It drives a joint of a small robot arm from a hobby servo. The joint must hold its pose with the power off. Distances run along the servo's axis from the end of its collar.

- Servo spline: 21 teeth, 4.7 mm across, from 0 to 4.3 mm. Torque 0.1 N m. The servo must not carry end thrust.
- Wheel: 21 teeth, module 1, 20°, centred at 9.0 mm, its axis 16.5 mm from the servo's. One turn of the servo moves it one tooth.
- Support: a block from 16.6 to 19.4 mm with a 6.8 mm bore. It can take thrust on both faces.
- Thrust: up to 95 N, either way, when the joint hits a stop.
- Room: 7.2 mm radius up to the block; beyond it, 4.7 mm radius as far as 23 mm.
- Greased, indoors. Two joints an arm, so 200 a year.

The wheel and the centre distance settle the thread. The pitch diameter is 2 × 16.5 − 21 = 12 mm, single-start. Its lead angle is atan(1/12) = 4.8°, low enough that the wheel can't drive it back at ordinary friction.

To keep thrust off the servo, the worm floats on the spline. Its socket has 0.05 mm of play a side and 0.6 mm spare at the end. One way, the 9.4 mm end face bears on the block. The other way, a washer on the end of the journal does, held by a 2.9 mm screw in the worm's own 2.3 mm pilot. That pilot runs from the socket out through the journal's end, at 19.5 mm. The model centres it on the socket's end: centred on the model's zero, it would stop 2.7 mm short, and the screw would have no way in. The journal is 6.4 mm across and 3 mm long, which leaves 0.2 mm of float in the 2.8 mm block.

It is printed in PLA, solid, axis upright. The layers are 0.08 mm, so each bead of the thread's flank lies half on the one below. The spline is broached afterwards. The thread's ends are chamfered by 2.3 mm.

The model, in CadQuery:

```python
"""Worm. It floats on the servo's spline; its end face and the washer on its journal take the thrust into the link.
z runs from the underside of the servo's ears, so the end of the collar is at z = 10.6."""

import math
import cadquery as cq

RUN = 0.2  # a side, in printed bearings
EDGE = 0.4  # broken edges and lead-ins
COLLAR_TOP = 10.6
SPLINE_TOP = 14.9
SPLINE_D = 4.7
SPLINE_ROOT_D = 4.2
SPLINE_TEETH = 21
HUB_START = COLLAR_TOP + 0.5  # where a gear begins on the spline
SPLINE_PLAY, CHIP_ROOM = 0.05, 0.6  # each gear is broached to the servo's 21-tooth spline, and slides on by hand
MODULE = 1
PRESSURE = 20
PITCH = math.pi * MODULE
ADDENDUM = MODULE
DEDENDUM = 1.25 * MODULE
WORM_D = 12
WORM_THINNED = 0.27  # the wheel's teeth get what the worm's thread gives up, less the backlash
WORM_MID = 19.6
WORM_END = 27.1
JOURNAL_D = 6.4
JOURNAL_L = 3
BIG_PILOT_D = 2.3


def level(z):
    return cq.Workplane("XY", origin=(0, 0, z))


def polar(r, degrees):
    return r * math.cos(math.radians(degrees)), r * math.sin(math.radians(degrees))


def cone(r1, r2, height, z):
    return cq.Workplane(obj=cq.Solid.makeCone(r1, r2, height, pnt=cq.Vector(0, 0, z)))


def grooves(pitch, root, crest, root_width, flank, start, turns):
    """A right-hand helical groove about z, one solid a turn; it leaves +x at the height start."""
    out = crest + 0.1
    wide = root_width / 2 + (out - root) * math.tan(math.radians(flank))
    turn = (
        cq.Workplane("XZ")
        .polyline([(root, -root_width / 2), (out, -wide), (out, wide), (root, root_width / 2)])
        .close()
        .sweep(cq.Workplane(obj=cq.Wire.makeHelix(pitch, pitch, root)), isFrenet=True)
    )
    return [turn.translate((0, 0, start + k * pitch)) for k in range(turns)]


def serration(play=0):
    """The corners of the servo's spline."""
    return [polar((SPLINE_ROOT_D if k % 2 else SPLINE_D) / 2 + play, 180 * k / SPLINE_TEETH) for k in range(2 * SPLINE_TEETH)]


def spline_seat(top):
    """A gear's socket for a servo's spline, with its lead-in."""
    socket = level(HUB_START).polyline(serration(SPLINE_PLAY)).close().extrude(top - HUB_START)
    return socket.union(cone(SPLINE_D / 2 + RUN, SPLINE_D / 2 + RUN - 2 * EDGE, 2 * EDGE, HUB_START))


tip, root, run_out = WORM_D / 2 + ADDENDUM, WORM_D / 2 - DEDENDUM, 2.3
worm = level(HUB_START).circle(tip).extrude(WORM_END - HUB_START).edges("%CIRCLE").chamfer(run_out)
root_width = PITCH / 2 + WORM_THINNED - 2 * DEDENDUM * math.tan(math.radians(PRESSURE))
for groove in grooves(PITCH, root, tip, root_width, PRESSURE, WORM_MID - 4 * PITCH, 7):
    worm = worm.cut(groove)

journal = level(WORM_END).circle(JOURNAL_D / 2).extrude(JOURNAL_L).faces(">Z").edges().chamfer(EDGE)
worm = worm.union(journal)
worm = worm.cut(spline_seat(SPLINE_TOP + CHIP_ROOM))

# roof of the socket, and pilot of the washer's screw
worm = worm.cut(cone(SPLINE_ROOT_D / 2, 0, SPLINE_ROOT_D / 2, SPLINE_TOP + CHIP_ROOM))
pilot = level(SPLINE_TOP + CHIP_ROOM).circle(BIG_PILOT_D / 2).extrude(WORM_END + JOURNAL_L - SPLINE_TOP)
result = worm.cut(pilot)
```
